Cross-member at the front of a spraying drone. It joins two side beams, two folding rotor arms and the front legs. Datum: centre plane x = 0, y forward, z up from the ground, mm.

- Beams: 25.4 wide, 50.8 high, front ends centred at (±240, 264, 495). Rearward they converge 6.5° each and rise 8°.
- Arm hinges: flat backs centred at (±251, 312, 509), facing 30° forward of sideways and 7.5° down; four M6 screws on 41 × 56. A lock switch comes through each back, 29 below its centre on the right and 29 above on the left.
- Legs: sockets from below at (±173, 297, 463), two M6 screws 52 apart.
- A flat cover plate lies on top at z = 547, on ten M4 screws.
- A nose pan hangs from the underside on two M4 screws at (±90, 351, 463).
- A load cell stands on the rear face at z = 505, two M5 screws 32 apart.
- Cables run from the beams' ends to the arms and forward.
- Tank behind: reaches y = 260 for |x| < 130.
- Load: 200 N·m bending from each arm; 710 N a leg in a hard landing.
- Outdoors, crop chemicals. 30,000 a year.

Six kinds of neighbour meet here at odd angles, so one A380 die casting replaces a welded frame and its jigs.

- It is a tray about 89 mm deep and 84 high, with 3 mm walls and 1.5° draft, open at the top. The cover plate shuts it into a box, which resists twist far better than a tray.
- The ends are cut square to the hinges and are 6 mm thick. The arm's 200 N·m over screws 56 mm apart gives 3.6 kN, or 1.8 kN a screw.
- Two horns, 8 mm thick and 80 high, reach back along the beams' inner faces. They take four M6 threads and two 8 mm pin holes each.
- A 4 mm gusset at the rim and a thickened wall behind each horn lead its push into the hinge wall.
- Bosses inside the floor give the leg screws thread, and two ribs cross the floor.
- Round openings let the cables through. Holes are drilled after casting.
- The horns' faces against the beams are cast with 1° of draft and 0.5 mm of stock, so 1.9 mm at the rim, and are milled flat after casting. Without draft over their 80 mm, they would drag in the die.
- Each of the three bays between the ribs drains through a 6 mm hole in the floor, at x = 0 and ±110, y = 315. Without them, water would stand about 15 mm deep below the lowest cable opening.

The model, in CadQuery:

```python
"""Front frame."""

from math import cos, radians, sin, tan
import cadquery as cq

FOLD_FACE = (279, 328, 505)  # middle of the right hinge's mating face
ARM_HEADING = radians(30)
FOLD_LEAN = radians(7.5)  # the hinge axis leans outward
ARM_BORE = 46
HINGE_DEPTH = 32
HINGE_BOLTS = [(y, z) for y in (-21, 20) for z in (-28, 28)]
LOCK_SENSOR = (0, 29)
GROMMET_Y = 6
BEAM_W = 25.4
BEAM_L = 480
BEAM_START, BEAM_SPLAY, BEAM_FALL = (186, -208, 562), radians(6.5), radians(8)
FRAME_Z, FRAME_H, FRAME_WALL, HINGE_WALL, FRAME_DRAFT = 463, 84, 3, 6, 1.5
FRAME_PLAN = [(205, 271), (280, 274), (280, 360)]  # right half
FRAME_POSTS = [(40, 280), (130, 280), (90, 351), (205, 351), (185, 280)]
HORN_L, HORN_H, HORN_T, GUSSET_T = 76, 80, 8, 4
BEAM_BOLTS = [(s, z) for s in (BEAM_L - 56, BEAM_L - 10) for z in (-17.5, 17.5)]
BEAM_PINS, BEAM_PIN = [(s, 0) for s in (BEAM_L - 68, BEAM_L - 24)], 8  # spring pins take the joint's moment without play
HORN_GUSSET = [(128, 272), (223, 233), (243, 262), (272.5, 274.2), (205, 273)]  # lead the horns' push into the hinge walls
HORN_BACKING = [(185, 265), (240, 265), (240, 277), (230, 280), (205, 279), (185, 279)]
SIDE_BOLT = 16
FRONT_CELL_Z = 505
LEG_SPLAY = radians(6.5)
LEG_RAKE = radians(17)
FOOT_X = 223
SKID_Z = 22
KNEE = (398, 115)
LEG_BOLTS = [(0, -26), (0, 26)]
LEG_BOSS = 10
NOSE_PORTS = [(-134, 505), (134, 505)]
FLOOR_DRAINS = [(-110, 315), (0, 315), (110, 315)]  # one for each bay between the ribs
PITCH = {4: 0.7, 6: 1}


def both(feature):
    """A right-hand feature and its twin on the left."""
    return feature.mirror("YZ", union=True)


def drill(plane, points, z, d, depth, tapped=False, down=False):
    """Machined holes; each mouth's z points out of the metal."""
    profile = [(0, 1), (d / 2, 1), (d / 2, -depth)]
    if tapped:
        core, end = (d - PITCH[d]) / 2, depth + 2 * PITCH[d]
        profile += [(core, -depth), (core, -end), (0, -end - 0.6 * core)]
    else:
        profile += [(0, -depth)]
    hole = cq.Workplane("XZ").polyline(profile).close().revolve(360, (0, 0, 0), (0, 1, 0)).solids().val()
    flip = cq.Location((0, 0, 0), (1, 0, 0), 180 if down else 0)
    places = [plane.location * cq.Location((x, y, z)) * flip for x, y in points]
    return cq.Workplane(obj=cq.Compound.makeCompound([hole.moved(place) for place in places]))


# The open rim, the closed deck and the floor inside
rim, deck, floor = FRAME_Z + FRAME_H, FRAME_Z, FRAME_Z + FRAME_WALL

level = cq.Plane.named("XY")

# Right hinge: z out of the mating face, y along the pivots
hinge = cq.Plane(
    origin=FOLD_FACE,
    xDir=(sin(ARM_HEADING), -cos(ARM_HEADING), 0),
    normal=(cos(ARM_HEADING) * cos(FOLD_LEAN), sin(ARM_HEADING) * cos(FOLD_LEAN), -sin(FOLD_LEAN)),
)

# The right side beam's rear end: x runs along it, z outward
beam = cq.Plane(
    origin=BEAM_START,
    xDir=(sin(BEAM_SPLAY) * cos(BEAM_FALL), cos(BEAM_SPLAY) * cos(BEAM_FALL), -sin(BEAM_FALL)),
    normal=(cos(BEAM_SPLAY), -sin(BEAM_SPLAY), 0),
)
beam_end = cq.Plane(origin=beam.toWorldCoords((BEAM_L + 3, 0, 0)), xDir=beam.zDir, normal=-beam.xDir)

# Upright on the beam's inner face, x inward
horn_middle = beam.toWorldCoords((BEAM_L - HORN_L / 2 + 6, 0, -BEAM_W / 2))
horn_face = cq.Plane(origin=(horn_middle.x, horn_middle.y, rim), xDir=-beam.zDir, normal=(0, 0, 1))

# Top of the right leg
leg_h = FRAME_Z - SKID_Z
leg_socket = cq.Plane(
    origin=(
        FOOT_X - leg_h * tan(LEG_SPLAY),
        KNEE[0] - (leg_h / cos(LEG_SPLAY) - KNEE[1]) * tan(LEG_RAKE),
        FRAME_Z,
    ),
    xDir=(cos(LEG_RAKE) * sin(LEG_SPLAY), sin(LEG_RAKE), 0),
    normal=(0, 0, 1),
)

# The drafted wall at the front cell, y up the wall from the rim
cell_wall = cq.Plane(
    origin=(0, FRAME_PLAN[0][1], rim),
    xDir=(1, 0, 0),
    normal=(0, -cos(radians(FRAME_DRAFT)), -sin(radians(FRAME_DRAFT))),
)

corners = FRAME_PLAN + [(-x, y) for x, y in reversed(FRAME_PLAN)]
plan = cq.Wire.makePolygon([cq.Vector(x, y, rim) for x, y in corners], close=True)
plan = plan.fillet2D(8, plan.Vertices())

# Room inside the frame
room = cq.Workplane(obj=plan).toPending().offset2D(-FRAME_WALL).extrude(floor - rim, taper=FRAME_DRAFT)
hinge_wall = (
    cq.Workplane(hinge)
    .workplane(offset=-HINGE_DEPTH - HINGE_WALL)
    .rect(400, 200)
    .extrude(150 + HINGE_DEPTH + HINGE_WALL)
)
room = room.cut(both(hinge_wall))

# screw posts on the walls
post_plan = (
    cq.Sketch()
    .push([(x, y + (4 if y > 315 else -4)) for x, y in FRAME_POSTS])
    .rect(8.5, 16.5)
    .reset()
    .vertices()
    .fillet(4)
)
posts = cq.Workplane(origin=(0, 0, floor)).placeSketch(post_plan).extrude(rim - floor, taper=0.5)
room = room.cut(both(posts))

# the wall is doubled behind each horn
backing = (
    cq.Workplane(origin=(0, 0, floor))
    .polyline(HORN_BACKING)
    .close()
    .extrude(rim - floor, taper=FRAME_DRAFT)
)
room = room.cut(both(backing))

part = cq.Workplane(obj=plan).toPending().extrude(-FRAME_H, taper=FRAME_DRAFT)

gusset_plan = (
    cq.Sketch()
    .polygon([*HORN_GUSSET, HORN_GUSSET[0]])
    .vertices(cq.selectors.NearestToPointSelector((243, 262, 0)))
    .fillet(24)
)
gusset = cq.Workplane(origin=(0, 0, rim)).placeSketch(gusset_plan).extrude(-GUSSET_T, taper=2)
part = part.union(both(gusset))

hinge_space = cq.Workplane(hinge).workplane(offset=-HINGE_DEPTH).rect(400, 200).extrude(150 + HINGE_DEPTH)
part = part.cut(both(hinge_space))

# horns for the beams, milled flat against the beam
horn = (
    cq.Workplane(horn_face)
    .rect(2 * HORN_T, HORN_L + 12)
    .extrude(-HORN_H, taper=1)
    .cut(cq.Workplane(horn_face).center(-10, 0).rect(20, 100).extrude(100, both=True))
)
part = part.union(both(horn)).cut(room)

ribs = (
    cq.Workplane(origin=(0, 0, floor))
    .pushPoints([(-65, 315.5), (65, 315.5)])
    .rect(3.5, 82)
    .extrude(14, taper=2)
)
part = part.union(ribs)

leg_bosses = (
    cq.Workplane(leg_socket)
    .workplane(offset=FRAME_WALL)
    .pushPoints(LEG_BOLTS)
    .circle(13 / 2)
    .extrude(LEG_BOSS - FRAME_WALL, taper=3)
)
part = part.union(both(leg_bosses))

# Holes on both sides
for holes in (
    drill(hinge, HINGE_BOLTS, -HINGE_DEPTH, 6.6, HINGE_WALL + 0.5),
    drill(hinge, [(GROMMET_Y, 0)], -HINGE_DEPTH, ARM_BORE, HINGE_WALL + 0.5),
    drill(beam, BEAM_BOLTS, -BEAM_W / 2, 6, HORN_T + 2, tapped=True),
    drill(beam, BEAM_PINS, -BEAM_W / 2, BEAM_PIN, HORN_T + 1),
    drill(level, FRAME_POSTS, rim, 4, 11, tapped=True),
    drill(beam_end, [(0, 0)], 0, 24, 15),  # ways into the beams, wide enough for an XT90 plug
    drill(level, FRAME_POSTS[2:3], deck, 4, 10, tapped=True, down=True),
    drill(leg_socket, LEG_BOLTS, 0, 6, LEG_BOSS + 2, tapped=True, down=True),
):
    part = part.cut(both(holes))

# The right hinge lies the other way up, so the lock sensors differ
y, z = LOCK_SENSOR
part = part.cut(drill(hinge, [(y, z)], -HINGE_DEPTH, 8, HINGE_WALL + 0.5))
part = part.cut(drill(hinge, [(y, -z)], -HINGE_DEPTH, 8, HINGE_WALL + 0.5).mirror("YZ"))

# Front cell, nose ports and drains
cell_y = FRONT_CELL_Z - rim
part = (
    part.cut(drill(cell_wall, [(0, cell_y - SIDE_BOLT), (0, cell_y + SIDE_BOLT)], 0, 5.5, 4))
    .cut(drill(cell_wall, [(0, cell_y)], 0, 9, 4))
    .cut(drill(cq.Plane.named("XZ"), NOSE_PORTS, -359, 22, 5, down=True))
    .cut(drill(level, FLOOR_DRAINS, deck, 6, FRAME_WALL + 0.5, down=True))
)

result = part
```
